Yearly need: 10,000. The shaft takes torque from a worm wheel in its middle to machine wheels or screws on both ends.

- Datum: wheel centre, x along the shaft.
- Wheel: 13 wide, bore 12.02, driven by a 4 x 4 x 12 key that rises 1.5 out of the shaft.
- Bearings 6201, bore 12: x −9 to −19 and 8.4 to 18.4. A loose spacer, 1.9 long, fills the gap between wheel and second bearing.
- Lip seals run at x ±22.5 to ±27.5, V-rings at ±29.5 to ±35.
- Ends: 12 across up to x ±64.5, with 4 x 4 x 16 keys centred at ±54, both in line.
- Loads: 3.5 N m continuous, 7.8 N m for 2 s, 350 N across at a key's middle, 300 N along the shaft; 200 rpm.

The greatest bending moment is at the bearing: 350 N x 40.6 mm = 14.2 N m. On 12 mm that is 14,200 / 170 = 84 MPa, turning with every revolution. With the gears at peak, the end of the wheel's key seat sees 92 MPa (12.2 N m on 133 mm³); C45 carries that even doubled by the notch.

The shaft is turned, and its journals and seal tracks are ground. Three diameters differ by hundredths. The ends are 12.00, the bearing journals 12.008 for a light press, and the wheel seat 12.032, which is 0.012 tight in the wheel. So the wheel passes freely over the journal and grips only on its own seat.

A single collar, 16 across and 2.5 wide, stands between wheel and far bearing. It locates both. The other side has no shoulder, so wheel, spacer and bearing go on from there.

All three key seats lie in one line, so one setting mills them; at 3.98 wide they hold the keys tight.

The part in build123d (millimetres):

```python
"""Output shaft. Its axis, x in the brief, is z here, from the wheel's centre; the key seats face this program's +x."""

from math import hypot
from build123d import *

BEARING_FIT = 0.008
KEYED_FIT = 0.012  # a hub whose torque goes through a key
WHEEL_W = 13
WHEEL_BORE_R = 6.01  # slides over the bearing's journal
OUT_BEARING, OUT_BEARING_X = (12, 32, 10), 9  # 6201
OUT_SHOULDER_X = OUT_BEARING_X + OUT_BEARING[2]
OUT_R, OUT_END, OUT_CHAMFER = 6, 64.5, 1
COLLAR_R = 8
KEY_W = 4
KEY_L = 16
KEY_X = 54
KEY_DEPTH = 2.5
KEY_SEAT_W = KEY_W - 0.02  # P9
WHEEL_KEY_L = 12


def outline(points, plane=Plane.XY):
    """A face through corners (u, v) or (u, v, radius)."""
    if sum(a[0] * b[1] - a[1] * b[0] for a, b in zip(points, points[1:] + points[:1])) < 0:
        points = points[::-1]
    with BuildSketch(plane) as face:
        Polygon(*[p[:2] for p in points], align=None)
        for radius in sorted({p[2] for p in points if len(p) > 2}):
            corners = face.vertices()
            fillet([min(corners, key=lambda v: hypot(v.X - p[0], v.Y - p[1])) for p in points if p[2:] == (radius,)], radius)
    return face.sketch


def half_section(points, axis=Axis.Z):
    """Corners (radius, place along the axis) of a round piece, as the face to revolve."""
    radial = Vector(1, 0, 0) if abs(axis.direction.Z) > 0.5 else Vector(0, 0, -1)
    return outline(points, Plane(axis.position, x_dir=radial, z_dir=radial.cross(axis.direction)))


def output_shaft_section():
    end, journal, seat = OUT_R, OUT_R + BEARING_FIT / 2, WHEEL_BORE_R + KEYED_FIT / 2
    outer = [(journal, OUT_SHOULDER_X + 1), (end, OUT_SHOULDER_X + 2), (end, OUT_END - OUT_CHAMFER), (end - OUT_CHAMFER, OUT_END), (0, OUT_END)]
    middle = [(journal, -OUT_BEARING_X), (COLLAR_R, -OUT_BEARING_X), (COLLAR_R, -WHEEL_W / 2), (seat, -WHEEL_W / 2), (seat, WHEEL_W / 2), (journal, WHEEL_W / 2 + 1)]
    return [(r, -z) for r, z in outer[::-1]] + middle + outer


KEY_SEATS = [(-KEY_X, KEY_L), (0, WHEEL_KEY_L), (KEY_X, KEY_L)]

with BuildPart() as shaft:
    revolve(half_section(output_shaft_section()), Axis.Z)
    with BuildSketch(Plane.YZ.offset(OUT_R - KEY_DEPTH)):
        for z, length in KEY_SEATS:
            with Locations((0, z)):
                SlotOverall(length, KEY_SEAT_W, rotation=90)
    extrude(amount=KEY_W, mode=Mode.SUBTRACT)

result = shaft.part
```
